- Stands on the end cap of a 25 mm air cylinder. It feeds the chamber, and for the last 25 mm or so of travel it plugs the piston's nose so that trapped air brakes the piston.
- Datum: the floor of the cap's recess, z toward the piston.
- Cap: a 7.0 mm hole in aluminium, 7.5 deep below the datum. From its floor a 6 mm gallery on the same axis runs on and brings the air.
- Bumper: a rubber ring, 7.5 bore and 3 thick, lies on the datum round the tube and must not come off.
- Piston at its stop: nose at z 3, or z 1 with the rubber crushed. Its hole has a 9.5 mouth, a lip seal made for an 8 mm shaft (free lips 7.3) touching at z 6.6, then 8.4 diameter to a floor at z 35.5, or 33.5 when crushed.
- Air: 0.74 litres a second at line pressure, up to 10 bar.
- 4,000 a year.

Turned from C360 brass bar, which cuts cleanly and gives the lip seal a smooth surface. The seal sets the outside at 8 mm. A 5 mm bore leaves a 1.5 mm wall and passes the 0.74 l/s at about 38 m/s.

The tube reaches z 33. That leaves 0.5 mm to the floor of the piston's hole with the bumper crushed, and gives about 25 mm of braking. The last 2 mm taper to 6.6 mm, narrower than the seal's free lips, so the tip opens the seal instead of cutting it.

The shank is 7.04 mm for a press fit and 7 long, with a chamfered end. The shoulder above it sets the depth. A barb of 8.7 mm, from z 1 to 2, has its steep side toward the cap: the bumper stretches over the slope, and the step then bites into its bore and holds it. The barb still clears the piston's 9.5 mm mouth.

The model, in CadQuery:

```python
"""Cushion tube."""

import cadquery as cq

BARB_D, BARB_FROM, BARB_TO = 8.7, 1, 2
TUBE_D, TUBE_BORE, TUBE_L = 8, 5, 33  # gives the cushion its 25 mm
TUBE_LEAD, TUBE_LEAD_L = 0.7, 2  # opens the cushion seal
TUBE_SEAT_D, TUBE_SEAT_L, TUBE_TIGHT = 7, 7, 0.04

shank, r = (TUBE_SEAT_D + TUBE_TIGHT) / 2, TUBE_D / 2
tube = (
    cq.Workplane("XZ")
    .polyline([
        (TUBE_BORE / 2, -TUBE_SEAT_L), (shank - 0.3, -TUBE_SEAT_L), (shank, -TUBE_SEAT_L + 0.8), (shank, 0), (r, 0),
        (r, BARB_FROM), (BARB_D / 2, BARB_FROM), (r, BARB_TO), (r, TUBE_L - TUBE_LEAD_L), (r - TUBE_LEAD, TUBE_L), (TUBE_BORE / 2, TUBE_L),
    ])
    .close()
    .revolve(360, (0, 0, 0), (0, 1, 0))
)

result = tube
```
